The plate carries an upright servo motor, shaft down, that drives a robot's lift by a toothed belt. It also sets the belt's tension. Datum: the motor's axis at mid-adjustment, at the height of the two cast pads that the plate rests on; y points away from the driven pulley.

- Pads: outside x ±33, with M6 threads at x ±40, y ±18. The milled seat is 93 mm wide. A neighbouring plate ends at y -30.7.
- Motor: Ø53.5, pilot Ø20 x 2, four M4 threads on Ø32 at 45°. The shaft's shoulder is 17 mm below the motor's face and must meet the pinion 5 mm below the pads.
- Adjustment: 1.5 mm each way along y, locked from above.
- Belt pull: 82 N at peak, plus pretension.
- An M4 earth connection is needed beside the motor.
- 200 plates a year.

The shaft fixes the thickness: 17 - 5 = 12 mm from pads to motor face. At that thickness the belt's pull hardly bends a plate held at four points, so 6061 will do, milled from flat bar.

The outline is 92 x 57 mm. It leaves 0.5 mm at each side of the seat. Pushed fully forward, its edge is at 28.5 + 1.5 = 30 mm, 0.7 mm short of the neighbouring plate.

Four slots, 6.6 mm wide and 9.6 mm long, let the plate slide 1.5 mm each way under M6 screws. Their heads lie outside the motor, so a key reaches them from above. Under each head goes a steel washer 12 x 1.6, which ends flush with the plate's side. Without it a Ø10 head bears on only 24.5 mm² round its slot, and a normally tightened M6, at 8 kN, presses there with 330 MPa; 6061-T6 yields at 276 MPa. The washer bears on 59 mm², which brings this down to 135 MPa. Through washer and plate, an M6 x 25 still reaches 11.4 mm into the pad. A Ø20 bore centres the motor and lets its shaft through, and four plain holes take its M4 screws from below. The earth screw has a thread at x -38, between two slots.

The model, in CadQuery:

```python
"""Motor plate."""

import cadquery as cq

CLEARANCE = {3: 3.4, 4: 4.5, 5: 5.5, 6: 6.6, 8: 9, 10: 11}

DRIVE_W = 92
DRIVE_T = 12
BELT_TAKE_UP = 1.5
MOTOR_PCD, MOTOR_PILOT, MOTOR_PLATE_L, PAD_SCREW_X = 32, 20, 57, 40
PAD_SCREW_Y = 18
EARTH_SCREW, EARTH_SCREW_X = 4, -38
LEAD = 0.4

plate = (
    cq.Workplane("XY")
    .box(DRIVE_W, MOTOR_PLATE_L, DRIVE_T, centered=(True, True, False))
    .edges("|Z")
    .fillet(3)
)

# The motor's pilot bore, with a lead-in at the mouth
plate = (
    plate.faces(">Z")
    .workplane(origin=(0, 0, DRIVE_T))
    .cskHole(MOTOR_PILOT, MOTOR_PILOT + 2 * LEAD, 90)
)

# the belt is tensioned from above; each screw has a steel washer 12 x 1.6
slots = (
    cq.Workplane("XY")
    .rarray(2 * PAD_SCREW_X, 2 * PAD_SCREW_Y, 2, 2)
    .slot2D(CLEARANCE[6] + 2 * BELT_TAKE_UP, CLEARANCE[6], 90)
    .extrude(DRIVE_T)
)
plate = plate.cut(slots)

# Motor screws
plate = (
    plate.faces(">Z")
    .workplane(origin=(0, 0, DRIVE_T))
    .polarArray(MOTOR_PCD / 2, 45, 360, 4)
    .hole(CLEARANCE[4])
)

# Earth screw. Threads stand at their major diameter.
plate = (
    plate.faces(">Z")
    .workplane(origin=(0, 0, DRIVE_T))
    .pushPoints([(EARTH_SCREW_X, 0)])
    .hole(EARTH_SCREW)
)

result = plate
```
